The nose of a floor-cleaning robot rides on a swivelling caster. This part is the caster's upright pivot.

Heights are from the floor, on the swivel axis.
- Caster body: a 3.92 mm bore from 24 to 31 mm. The part turns with it.
- Chassis socket: a 4.2 mm bore from 31 to 42 mm, open at the top.
- Below 24 mm runs a roller 22 mm in diameter, its axle 11 mm high and 6 mm behind the swivel axis.
- A 0.6 mm E-clip, DIN 6799 size 3.2, keeps the caster in when the robot is lifted.
- A circuit board lies above, its underside at 58.6 mm.
- When the caster strikes a sill, up to 29 N pushes it rearward 16 mm above the floor.
- Wet floors; endless slow turning.
- 100,000 a year.

The sill decides the diameter: 29 N acts 15 mm below the socket's mouth, so the bending moment is 435 N·mm. In a 4 mm pin that is about 70 MPa, which stainless 304 carries easily and without rusting.

The shank presses into the caster body with 0.08 mm of interference and turns in the chassis with 0.2 mm of play. A head 6.6 mm across bears under the body's roof, so the body cannot pull off downward. The head is only 1.4 mm high, because the roller passes about 1 mm beneath it.

The clip's groove starts 0.1 mm above the socket. It is 3.2 mm across and lies beyond the bending load. The stem ends at 44.5 mm with a 0.4 mm chamfer that leads it into the bores. A headed shank with a rolled groove wastes no bar, which suits this quantity better than turning.

The part in CadQuery (millimetres):

```python
"""Caster stem."""

import cadquery as cq

CASTER_WHEEL_D = 22.0
SOCKET_TOP = 42.0
STEM_D = 4.0

CASTER_ROOF = CASTER_WHEEL_D + 2
STEM_TOP, CLIP_T = SOCKET_TOP + 2.5, 0.6

r, z = STEM_D / 2, SOCKET_TOP + 0.1
stem = (  # groove for E-clip DIN 6799 3.2
    cq.Workplane("XZ")
    .polyline([
        (0, CASTER_ROOF - 1.4), (3.3, CASTER_ROOF - 1.4), (3.3, CASTER_ROOF), (r, CASTER_ROOF),
        (r, z), (1.6, z), (1.6, z + CLIP_T + 0.05), (r, z + CLIP_T + 0.05),
        (r, STEM_TOP - 0.4), (r - 0.4, STEM_TOP), (0, STEM_TOP),
    ])
    .close()
    .revolve(360, (0, 0), (0, 1))
    .faces("<Z").edges().fillet(0.4)
)

result = stem
```
